Where a servo's flat supply lead leaves its aluminium case, the opening must keep out rain, petrol and exhaust oil, and the lead must neither chafe nor slide under vibration. The opening is a round-ended slot, 5.4 x 2.8 mm, through a wall 1.65 mm thick; the lead has three cores of 1.3 mm side by side at 1.3 mm pitch, joined by thin webs. The part is fitted by hand from outside, before the lead is threaded through, and 1,200 a year are wanted.

Nitrile rubber resists petrol and oil and can be squeezed at both sealing faces. It is press moulded in one piece.

The body is 0.15 mm larger than the slot all round, so it seals against the wall. A flange, 0.5 mm larger all round and 0.8 mm thick, stops it outside. Inside, a bead 0.45 mm larger snaps behind the wall; it tapers over 0.9 mm to less than the slot's size, so that it can be pushed in by hand.

The passage follows the lead: three 1.2 mm holes grip the 1.3 mm cores, and 0.4 mm slits between them close on the webs. A plain oval hole would leave leaks between the cores. A tapered tail, 1.6 mm long, continues outside the flange and eases the lead's bend where it leaves the case.

CAD program (OpenSCAD, mm):

```openscad
// Lead grommet. Z points out of the case, from the outer face of the wall.

$fn = 96;
eps = 0.01;

CASE_L = 40;
CASE_X = 9.75; // middle of the case
LEAD_END_X = CASE_X - CASE_L / 2;
BAY_L = 17.2;
CORE_D = 1.3;
PORT_W = 5.4;
PORT_H = 2.8;
PORT_WALL = -BAY_L / 2 - LEAD_END_X;
GROMMET_SQUEEZE = 0.15;
GROMMET_BEAD = 0.45;
GROMMET_BEAD_L = 0.9;
GROMMET_LOBE_D = 1.2; // grips and seals each core
GROMMET_WEB = 0.4; // the webs between them
GROMMET_FLANGE = 0.5;
GROMMET_FLANGE_T = 0.8;
GROMMET_TAIL_L = 1.6;

// Slot-shaped length of grommet, grown from the port by grow at z = 0 and by end_grow at z = h
module grommet_section(h, grow, end_grow) {
    hull()
        for (side = [-1, 1])
            translate([side * (PORT_W - PORT_H) / 2, 0, 0])
                cylinder(h = h, r1 = PORT_H / 2 + grow, r2 = PORT_H / 2 + end_grow);
}

module cores() {
    for (i = [-1:1])
        translate([i * CORE_D, 0])
            circle(d = GROMMET_LOBE_D);
    square([2 * CORE_D, GROMMET_WEB], center = true);
}

difference() {
    union() {
        // body through the wall and the flange, with its tapered tail
        hull() {
            translate([0, 0, -PORT_WALL - eps])
                grommet_section(PORT_WALL + GROMMET_FLANGE_T + eps, GROMMET_SQUEEZE, GROMMET_SQUEEZE);
            translate([0, 0, GROMMET_FLANGE_T])
                grommet_section(GROMMET_TAIL_L, GROMMET_SQUEEZE, -GROMMET_SQUEEZE);
        }
        // bead inside the wall
        translate([0, 0, -PORT_WALL - GROMMET_BEAD_L])
            grommet_section(GROMMET_BEAD_L, -GROMMET_SQUEEZE, GROMMET_BEAD);
        // flange outside the wall
        grommet_section(GROMMET_FLANGE_T, GROMMET_FLANGE, GROMMET_FLANGE);
    }
    linear_extrude(height = 4 * GROMMET_TAIL_L, center = true)
        cores();
}
```
